Design the fixed half of a drone arm's hinge, 1,200 a year. Take the centre of the mating face as datum: x inboard, y toward the pivot, z up. A 30 mm tube ends at x = 15. The moving half has 15 mm thick lugs at y = ±24, and swings 130 degrees on a 6 × 30 shoulder screw with a 10 mm head, an M5 nut and a 1 mm washer each side of the lug. Round the pivot that lug reaches 10.5 mm. A 6 mm catch pin drops in at (9.8, 22.3). At y = −24 a lock screw with a 10 mm shank enters from above, into a threaded bush of 9 mm diameter below the lug. A 13 mm conduit passes along the tube, 2 mm above its axis, and an M6 antenna stud enters from below at x = 8. Full thrust, 140 N at 332 mm outboard of the face, bends the joint with 46.5 N m. It is hosed down daily.

Both pins should be held above and below the lug, so that neither hangs from one side. That makes a fork: a block 35 mm high with a 17.1 mm slot each side, which is the lug, two washers and 0.1 mm of play. The ears left are about 9 mm thick. The slots go 11.5 mm deep, 1 mm more than the lug needs to turn.

I mill it from a 6061-T6 block, since faces, pivot and tube socket must agree. The flat face is the open stop. The block's flanks slant 25 degrees from the tube's line, so that two such heels meet at 130 degrees.

The tube is bonded in a sleeve 46 mm long with a 30.2 mm bore, and a blind rivet backs up the bond. At the block the sleeve carries 49 N m with about 39 MPa. A 22 mm way with a chamfered edge passes the conduit. The M6 hole underneath opens into it, and drains it where no antenna is fitted.

The model, in build123d:

```python
"""Fold fork."""

import math
from build123d import *

DOWN = (Align.CENTER, Align.CENTER, Align.MAX)
FLIP = Rot(180, 0, 0)
TUBE_PLAY = 0.2  # of a drawn tube in its socket, and the bond line
LEAD_IN = 0.5  # chamfer at the mouth of a socket or seat
PIN_HOLE = 6.05  # reamed, for the shoulder screw and the catch pin
ARM_D = 30
ARM_WALL = 1
ROOT_WALL = 1.5
FOLD_RANGE, FOLD_PIVOT, FOLD_EAR_R, FOLD_ROOM, FOLD_FILLET = 130, 24, 7.5, 11.5, 3.2
FOLD_BLOCK, FOLD_H, FOLD_LUG, FOLD_PLAY = 15, 35, 15, 0.1
RIDGE_AT, RIDGE_FALL = -5, 0.4  # on the moving half's face, which rocks on this ridge, so that the lock draws the pivot tight too
SHIM = (6.4, 12, 1)  # nylon washers, one each side of the lug at the pivot
SHIM_T = SHIM[2]
SLEEVE_D = 33.5
FORK_SLEEVE = 46
CABLE_WAY = 22
RIVET_AT = 35
RIVET_HOLE = 3.3
DRAIN_AT = 8
WAY_EDGE = 1
RIVET_SPOT_D, RIVET_SINK = 7, ROOT_WALL - ARM_WALL
FOLD_SLOT = FOLD_LUG + 2 * SHIM_T + FOLD_PLAY
NUT_AT = 2.5
FOLD_SHOULDER = 30
HEAD_SINK_D, HEAD_SINK = 10.5, FOLD_H - FOLD_SHOULDER - NUT_AT
LOCK_D = 10
BUSH_D = 9
CATCH_AT = 10
CATCH_ANGLE = 170
CATCH_LEAD = 0.5
SECTOR_R = 10.5
CATCH_SPOT = Vector(0, -FOLD_PIVOT) + Vector(CATCH_AT, 0).rotate(Axis.Z, CATCH_ANGLE)


def toward(point, direction):
    """A place at the point, with its z along the direction."""
    return Location(Plane(point, z_dir=direction))


def bore(d, depth, lead_in=0.0):
    """A flat-bottomed hole down from each current location."""
    Cylinder(d / 2, depth, align=DOWN, mode=Mode.SUBTRACT)
    if lead_in:
        Cone(d / 2, d / 2 + lead_in, lead_in, align=DOWN, mode=Mode.SUBTRACT)


def rounded_outline(corners):
    """A polygon of (x, y, corner radius)."""
    with BuildSketch() as outline:
        with BuildLine():
            Polyline(*[c[:2] for c in corners], close=True)
        make_face()
        for x, y, r in corners:
            if r:
                fillet(outline.vertices().sort_by_distance((x, y, 0))[0], r)
    face = outline.sketch.faces()[0]
    return Sketch([face if face.normal_at().Z > 0 else -face])


def sector(r, ways):
    """A slice of a circle, from the first direction through the second to the third."""
    rim = [way.normalized() * r for way in ways]
    with BuildSketch() as outline:
        with BuildLine():
            ThreePointArc(*rim)
            Polyline(rim[2], (0, 0), rim[0])
        make_face()
    return outline.sketch


def inside_corners(outline):
    """The vertices at which a sketch under way turns inward."""
    face = outline.faces()[0]
    around = [Vector(0.05, 0).rotate(Axis.Z, a) for a in range(5, 360, 15)]
    return [v for v in outline.vertices() if sum(face.is_inside(Vector(v) + step) for step in around) > 13]


def fold_outline(fork):
    """Plan of either half of a fold: the face lies on x = 0, the block toward +x, an ear on each side. The slanted heels meet when it is folded."""
    heel = FOLD_PIVOT + FOLD_BLOCK * math.tan(math.radians(90 - FOLD_RANGE / 2))
    face = [(0, FOLD_PIVOT, 0)] if fork else [(RIDGE_FALL, FOLD_PIVOT, 0), (0, RIDGE_AT, 0)]
    pins = [Vector(CATCH_AT, 0).rotate(Axis.Z, CATCH_ANGLE + turn) for turn in (-CATCH_LEAD, FOLD_RANGE / 2, FOLD_RANGE + CATCH_LEAD)]
    with BuildSketch() as outline:
        add(rounded_outline([(0, -FOLD_PIVOT, 0), (FOLD_BLOCK, -heel, 0), (FOLD_BLOCK, heel, 0), *face]))
        with Locations((0, FOLD_PIVOT), (0, -FOLD_PIVOT)):
            Circle(FOLD_EAR_R)
        fillet(inside_corners(outline), FOLD_FILLET)
        if not fork:
            with Locations((0, -FOLD_PIVOT)):
                add(sector(SECTOR_R, pins))
                with Locations(*pins[::2]):
                    Circle(FOLD_FILLET, mode=Mode.SUBTRACT)
    return outline.sketch


def fold_half(sleeve, fork):
    with BuildPart() as part:
        extrude(fold_outline(fork), amount=FOLD_H / 2, both=True)
        with BuildSketch(Plane.YZ.offset(FOLD_BLOCK)):
            Circle(SLEEVE_D / 2)
        extrude(amount=sleeve)
        with Locations(toward((FOLD_BLOCK + sleeve, 0, 0), (1, 0, 0))):
            bore(ARM_D + TUBE_PLAY, sleeve, LEAD_IN)
        with Locations(toward((0, 0, 0), (-1, 0, 0))):
            bore(CABLE_WAY, FOLD_BLOCK, WAY_EDGE)
        with Locations((RIVET_AT, 0, SLEEVE_D / 2)):
            bore(RIVET_HOLE, SLEEVE_D / 2)
    return part.part


def fold_notches(high, zs):
    """Seen on a fold's face: the room for the other half's ears, on both sides of the cable way."""
    with BuildSketch() as notches:
        with Locations(*[(side * (FOLD_PIVOT + FOLD_ROOM / 2), z) for side in (1, -1) for z in zs]):
            RectangleRounded(3 * FOLD_ROOM, high, FOLD_FILLET)
    return Plane.YZ.offset(FOLD_ROOM) * notches.sketch


def fork_notches():
    return fold_notches(FOLD_SLOT, [0])


with BuildPart() as part:
    add(fold_half(FORK_SLEEVE, fork=True))
    extrude(fork_notches(), amount=-2 * FOLD_ROOM, mode=Mode.SUBTRACT)
    with Locations((0, 0, FOLD_H / 2)):
        with Locations((0, FOLD_PIVOT), -CATCH_SPOT):
            bore(PIN_HOLE, FOLD_H, LEAD_IN)
        with Locations((0, FOLD_PIVOT)):
            bore(HEAD_SINK_D, HEAD_SINK)
        with Locations((0, -FOLD_PIVOT)):
            bore(LOCK_D, FOLD_H / 2, LEAD_IN)
            bore(BUSH_D, FOLD_H)
    with Locations((RIVET_AT, 0, SLEEVE_D / 2)):
        bore(RIVET_SPOT_D, RIVET_SINK)
    with Locations(Pos(DRAIN_AT, 0, -FOLD_H / 2) * FLIP):
        bore(6, FOLD_H / 2)  # drain, tapped for the whip antenna

result = part.part
```
